Rain and dust must not enter a drone's body where each arm's root comes out through the plastic shell, and this part closes that gap. The shell has a 46 mm hole in a wall 2 mm thick that leans 1° from square to the arm, and through it runs a fixed metal neck of 37 mm, which ends in a 40 mm thread 5.5 mm outside the wall; the part is fitted last, from outside, over that thread. A collar 45 mm across turns by hand on the thread, its near end 6 mm out from the wall, and must not rub; the joint sees sun, damp and vibration but carries no load, and a year's aircraft take 1,200.

The part has to stretch over a thread, snap into a hole and stay soft outdoors, so I mould it in EPDM.

A groove 1.8 mm wide takes the wall. The wall is 2 mm thick, and its 1° lean adds 0.8 mm across the 46 mm hole, but soft rubber leans with the wall and doesn't need that room. A groove of 3 mm would hold the leaning wall without bending, but it would be 1 mm wider than the wall, and its 46 mm floor only just meets the hole, so nothing would press on the shell: rain and dust could creep past, and the flange could shift out as far as the collar. At 1.8 mm, the flange and the bead pinch the wall by 0.2 mm. Behind it a bead of 47.6 mm holds the part in. The bead tapers to 44.5 mm at its end, so that a thumb can push it through.

Outside, a flange of 56 mm covers the hole's edge by 5 mm all round. It is 5 mm thick, which leaves 1 mm to the turning collar, and still 0.6 mm where it leans out with the wall. Its outer edge is rounded by 2.5 mm.

The bore is 40 mm, so most of it passes the thread without stretching. Only a thin lip, 1 mm thick, closes to 36.6 mm and grips the 37 mm neck. It stretches by 9% on the way over the thread, and it seals without pushing the neck and shell against each other.

The model, in build123d:

```python
"""Arm grommet."""

from build123d import *

ARM_HOLE = 46
GROMMET_D = 56
GROMMET_T = 5
GROMMET_GROOVE, GROMMET_BEAD, GROMMET_LIP = 1.8, 0.8, 1  # a groove that pinches the 2 mm wall, a bead behind it, and a lip on the root's neck
GROMMET_BEAD_L = 3
NECK_D = 37
THREAD_D = 40


def half_section(points):
    """The half section of a round piece, from (diameter, z) points."""
    return Face(Wire.make_polygon([(d / 2, 0, z) for d, z in points]))


with BuildPart() as grommet:
    bore, lip, bead, back = THREAD_D, NECK_D - 0.4, ARM_HOLE + 2 * GROMMET_BEAD, -GROMMET_GROOVE - GROMMET_BEAD_L
    revolve(half_section([(bore, back), (ARM_HOLE - 1.5, back), (bead, -GROMMET_GROOVE - 0.5), (bead, -GROMMET_GROOVE), (ARM_HOLE, -GROMMET_GROOVE), (ARM_HOLE, 0),
                          (GROMMET_D, 0), (GROMMET_D, GROMMET_T), (bore, GROMMET_T), (bore, GROMMET_LIP), (lip, GROMMET_LIP), (lip, 0), (bore, 0)]), Axis.Z)
    fillet(grommet.edges().group_by(Axis.Z)[-1].sort_by(SortBy.RADIUS)[-1], 2.5)

result = grommet.part
```
